Where the cable enters a site plug, water has to be kept out (IP54) on rubber jackets anywhere from 10.5 to 18 mm across. The installer may trim the part with a knife.

With the housing's shoulder as datum:
- The pocket in front of the shoulder is 34 mm across.
- The shoulder's opening is 28 mm, widening to 29 mm over 2 mm; beyond it is free wiring room.
- A flat-faced ring with a 19.4 mm hole, and twelve hollows in its face between 23.4 and 30.5 mm across, closes the pocket 3.3 mm from the shoulder. When the cable is clamped, it moves in to 3.0 mm from the shoulder.
- The cable is pushed in from the ring's side.
- The joint to the housing must stay tight at both positions, and the part must stay put with no cable in it.
- Weather: -25 to +40 °C, outdoors for years.

Yearly need: 100,000.

EPDM stands weather and cold, and compression moulding suits a plain round part with a thin sleeve.

The rim does one job and the sleeve the other. The rim is 4 mm high, and its top 1.5 mm narrows to a bead. The ring squeezes it by 0.7 mm at first and by 1 mm once the cable is clamped, and the narrow bead takes that up easily.

The sleeve is a funnel, 22 mm wide at the entry, with a 1.3 mm wall that stretches over the jacket. One bore can't serve the whole range, so there are two lands. The narrow one, 9.4 mm at its end, stretches by 12% on a 10.5 mm cable. Over 14 mm it is cut off at its shoulder, and the 13 mm land takes over: 8% at 14 mm and 38% at 18 mm.

CAD program (build123d, mm):

```python
"""Cable seal. A beaded rim and a sleeve with two lands that the cable stretches; the narrow one is cut off at its shoulder for cables over 14.
Drawn from the ring's face up: the housing's shoulder lies at z = 3.3, and at 3.0 once the cable is clamped."""

from build123d import *

EDGE = 0.3
SEAL_R = 17
SEAL_RIM_R = 14.5
SEAL_H = 4
BEAD_H = 1.5
LIP, LIP_T = [(11, 0), (6.6, 6), (6.5, 9), (4.8, 11.5), (4.7, 14)], 1.3


def turned(points, x=0):
    """A profile of (r, z), or (r, z, corner radius), revolved about an upright axis at x."""
    with BuildPart() as body:
        with BuildSketch(Plane.XZ) as profile:
            Polygon(*[point[:2] for point in points], align=None)
            for r, z, radius in (point for point in points if len(point) == 3):
                fillet(profile.vertices().sort_by_distance((r, z))[0], radius)
        revolve()
    return Pos(x, 0) * body.part


(root_r, _), *lands = LIP
bead = (SEAL_R + SEAL_RIM_R) / 2
with BuildPart() as seal:
    add(turned([(SEAL_R, 0), (SEAL_R, SEAL_H - BEAD_H), (bead + EDGE, SEAL_H), (bead - EDGE, SEAL_H), (SEAL_RIM_R, SEAL_H - BEAD_H),
                (SEAL_RIM_R, LIP_T), (root_r + LIP_T / 2, LIP_T), *[(r + LIP_T, z + EDGE) for r, z in lands], *reversed(LIP)]))

result = seal.part
```
